- Joins a drone's motor to its arm tube and houses the motor. Two of the four on each aircraft work upside down; 240 a year.
- Datum: motor axis, x along the arm toward the fuselage, z = 0 at the tube's axis; mm.
- Tube: 22 outside, 18 inside, ends at x = 38, with a notch 3.05 wide and 3.5 long on each side at z = 0. Leads run inside it.
- Motor: spins at 67 diameter, on a round metal plate 68 across whose underside is at z = −5. M3 screws enter the plate from below at radius 29, at 45° to x, inside metal sleeves 5 across.
- Speed controller: hangs under the plate, 42 along x and 24 wide, down to z = −14. Its leads run into the tube.
- Cap: closes the underside at z = −15, M2.5 screws at (−30, 0), (33.5, ±30.5), with a round spigot 6 across and 1 high about each.
- Inserts for all M2.5 screws: heat-set, 4 long, for holes 3.5 across.
- Loads: 50 N thrust along z, either way up, and 1.4 N·m about the axis.
- Outdoors, in rain and sun. Air that has cooled the motor must get out.

Thrust must stay upright and reach the tube without loosening. The tube is bonded 23 mm deep in a 22.3 mm socket. A slit and two M2.5 clamp screws close the socket on it. Keys 2.9 mm wide enter the tube's notches and set the angle while the glue cures.

Printed ASA suits sun and this volume. Lying on its seam, the part has its layers along the arm, so bending doesn't pull them apart.

The motor room is 68.6 mm across, 0.8 mm clear of the spinning bell. The plate rests on a ledge with 10 mm columns under its screws, bored for the metal sleeves, so that tight screws don't crush plastic.

Slots 2 mm high round the wall let the air out. For the cap, one round pocket locates; the two at the corners are slotted, since the print may shrink unevenly.

The part in CadQuery (millimetres):

```python
"""Pod. Motor pod with a slit socket for the tube; the rear ones hang upside down."""

import math
import cadquery as cq

ARM_BORE = 18
TUBE_SEAT, TUBE_LEAD = 22.3, 0.5  # bonded sockets and their lead-in
KEY_W = 2.9
KEY_L = 3
M25_CLEAR = 2.9
INSERT_L = 4
PILOT_D, PILOT_H, PILOT_PLAY = 6, 1, 0.3  # the cap's spigots round its screws: diameter, height, and play in their pockets
SHELL_SCATTER = 0.005  # of its distance from the motor axis: so far a corner pocket is slotted each way, as pod and cap shrink unequally
SEAM = 0.4  # chamfer at each seam
TUBE_FROM = 38
POD_R, POD_BACK, POD_CORNER, POD_ROOM = 36, 39, 5, 34.3
POD_RIM, POD_SEAM = 14, -15
POD_MOUTH, POD_COLLAR, POD_POST = 61, 27, 12.4
VENT_Z, VENT_H, VENT_L, VENT_STEP = 0, 2, 10, 24
CLAMP_SCREWS, CLAMP_SEAT = [(46.5, -14.5), (46.5, 14.5)], 4
CAP_SCREWS = [(-30, 0), (33.5, -30.5), (33.5, 30.5)]
MOTOR_FOOT = -5
MOTOR_Z = 3
MOTOR_PLATE_T = 3
LEDGE_Z, LEDGE_BORE, LEDGE_BOSS = MOTOR_Z + MOTOR_FOOT - MOTOR_PLATE_T, 62, 10
LIMITER_D = 5


def ring_of(radius, angles):
    return [(radius * math.cos(math.radians(a)), radius * math.sin(math.radians(a))) for a in angles]


DIAGONALS = (45, 135, 225, 315)
LEDGE_SCREWS = ring_of(29, DIAGONALS)


def level(z):
    return cq.Workplane("XY", origin=(0, 0, z))


def post(d, z0, z1, spots=((0, 0),)):
    return level(z0).pushPoints(list(spots)).circle(d / 2).extrude(z1 - z0)


def notch(d, z0, z1, spots, headings):
    """Bores that are open to one side, so that no feather edge is left where they meet a slope."""
    slots = level(z0)
    for (x, y), heading in zip(spots, headings):
        a = math.radians(heading)
        slots = slots.moveTo(x + d * math.cos(a), y + d * math.sin(a)).slot2D(3 * d, d, heading)
    return slots.extrude(z1 - z0)


def radial_slots(d, z0, z1, spots):
    """Slots that point to the motor axis, and grow with their distance from it."""
    slots = level(z0)
    for x, y in spots:
        length = 2 * SHELL_SCATTER * math.hypot(x, y) + d
        slots = slots.moveTo(x, y).slot2D(length, d, math.degrees(math.atan2(y, x)))
    return slots.extrude(z1 - z0)


def peg(d, x, length):
    return cq.Workplane("YZ", origin=(x, 0, 0)).circle(d / 2).extrude(length)


def block(xs, ys, zs):
    size = [b - a for a, b in (xs, ys, zs)]
    return cq.Workplane("XY", origin=(xs[0], ys[0], zs[0])).box(*size, centered=False)


def rounded(w, h, r):
    return cq.Sketch().rect(w, h).vertices().fillet(r)


def corner_posts(z0, z1):
    """Round columns at the two inner corners, where the cap is screwed on."""
    return post(POD_POST, z0, z1, CAP_SCREWS[1:]).edges("%CIRCLE").chamfer(0.6)


pod = (
    level(POD_SEAM)
    .moveTo(0, -POD_R)
    .lineTo(POD_BACK, -POD_R)
    .lineTo(POD_BACK, POD_R)
    .lineTo(0, POD_R)
    .threePointArc((-POD_R, 0), (0, -POD_R))
    .close()
    .extrude(POD_RIM - POD_SEAM)
    .edges("|Z").edges(">X").fillet(POD_CORNER)
    .edges("<Z").chamfer(SEAM)
    .edges(">Z").chamfer(0.7)
)
pod = pod.union(corner_posts(POD_SEAM, POD_RIM))

flare = [(POD_BACK - 1, 54, 26, 2), (POD_BACK + 7, 39, 26.4, 7), (POD_MOUTH - 7, 28.5, POD_COLLAR, 12), (POD_MOUTH, POD_COLLAR, POD_COLLAR, 13.2)]
socket = (
    cq.Workplane("YZ")
    .placeSketch(*[rounded(w, h, r).moved(cq.Location((0, 0, x))) for x, w, h, r in flare])
    .loft(ruled=True)
)
pod = pod.union(socket)

pod = (
    pod.cut(post(2 * POD_ROOM, LEDGE_Z, POD_RIM))
    .cut(post(LEDGE_BORE, POD_SEAM, LEDGE_Z))
    .union(post(LEDGE_BOSS, POD_SEAM, LEDGE_Z, LEDGE_SCREWS))
    .union(post(LEDGE_BOSS - 2, POD_SEAM, LEDGE_Z, CAP_SCREWS[:1]))
    .cut(block((0, POD_ROOM + 1), (-8, 8), (POD_SEAM, LEDGE_Z + 2)))  # cable way
)

tube_lead_in = cq.Solid.makeCone(
    TUBE_SEAT / 2 + TUBE_LEAD,
    TUBE_SEAT / 2 - TUBE_LEAD,
    2 * TUBE_LEAD,
    cq.Vector(POD_MOUTH, 0, 0),
    cq.Vector(-1, 0, 0),
)
pod = (
    pod.cut(peg(TUBE_SEAT, TUBE_FROM, POD_MOUTH))
    .cut(cq.Workplane(obj=tube_lead_in))
    .union(block((TUBE_FROM, TUBE_FROM + KEY_L), (-TUBE_SEAT / 2 - 1, TUBE_SEAT / 2 + 1), (-KEY_W / 2, KEY_W / 2)))  # keys that set the thrust upright
    .cut(peg(ARM_BORE - 1, 0, POD_MOUTH))
    .cut(block((TUBE_FROM + KEY_L + 0.5, POD_MOUTH), (-POD_R, POD_R), (-0.4, 0.4)))
)

pod = (
    pod.cut(post(M25_CLEAR, -POD_RIM, POD_RIM, CLAMP_SCREWS))
    .cut(post(5, -POD_RIM, -CLAMP_SEAT, CLAMP_SCREWS))
    .cut(notch(5, -POD_RIM, -CLAMP_SEAT - 2, CLAMP_SCREWS, (-60, 60)))
    .cut(post(3.5, CLAMP_SEAT - INSERT_L / 2, POD_RIM, CLAMP_SCREWS))
)

vents = (
    level(VENT_Z - VENT_H / 2)
    .polarArray(POD_R, 180 - 4 * VENT_STEP, VENT_STEP, 9, fill=False)
    .rect(8, VENT_L)
    .extrude(VENT_H)
)
side_vents = (
    level(VENT_Z - VENT_H / 2)
    .pushPoints([(19, -POD_R + 4), (19, POD_R - 4)])
    .rect(VENT_L, 16)
    .extrude(VENT_H)
)
pod = pod.cut(vents).cut(side_vents)

pod = (
    pod.cut(post(LIMITER_D + 0.1, POD_SEAM, LEDGE_Z, LEDGE_SCREWS))
    .cut(post(PILOT_D + PILOT_PLAY, POD_SEAM, POD_SEAM + PILOT_H, CAP_SCREWS[:1]))  # the round pocket locates the cap and the two slots clock it
    .cut(radial_slots(PILOT_D + PILOT_PLAY, POD_SEAM, POD_SEAM + PILOT_H, CAP_SCREWS[1:]))
    .cut(post(3.5, POD_SEAM, POD_SEAM + 6, CAP_SCREWS))
)

result = pod
```
